Six of these bars make the motor shelf in the stand of a cable stripper, 1800 a year. Two run across, front and rear, between legs that stand 300 mm apart; the outer faces of these two are 360 mm apart. The other four run front to back between them, in two pairs. The M10 foot bolts of a 22 kg motor slide along the gap in each pair to tension a belt. Belt pull can load one bolt with about 1 kN, up or down, up to 125 mm from the bars' ends. All tops must lie level, and the stand is welded and painted.

One length can serve both jobs if the section is chosen for it. With 30 mm flanges, the front and rear bars leave 360 − 2 × 30 = 300 mm between them, the same as the gap between the legs. So all six are one piece: steel angle, 30 by 30 by 3 mm, sawn square at 300 mm. The foot bolts use the gap between two bars, so there is nothing to drill or slot.

A pair shares the 1 kN. As a beam, each bar sees 500 × 125 × 175/300 = 36 N m, or 56 MPa on 0.65 cm³. The flange is worse off: the washer bears near its edge, and 500 N × 23 mm spread over about 70 mm gives some 110 MPa. S235 carries both.

CAD program (FreeCAD, mm):

```python
"""Shelf bar."""

import FreeCAD as App
import Part
from FreeCAD import Vector

STAND_HALF = 190  # from the middle of the stand to the outer faces of the legs
LEG = 40
SHELF_ANGLE, SHELF_WALL = 30, 3
CLEAR_HALF = STAND_HALF - LEG


def angle_section(size, wall, z=0):
    """Equal angle with its heel at the origin."""
    points = [(0, 0), (size, 0), (size, wall), (wall, wall), (wall, size), (0, size), (0, 0)]
    return Part.Face(Part.makePolygon([Vector(u, v, z) for u, v in points]))


size = SHELF_ANGLE
wall = SHELF_WALL
length = 2 * CLEAR_HALF

rail = angle_section(size, wall, -length / 2).extrude(Vector(0, 0, length))

result = rail
Part.show(result)
```
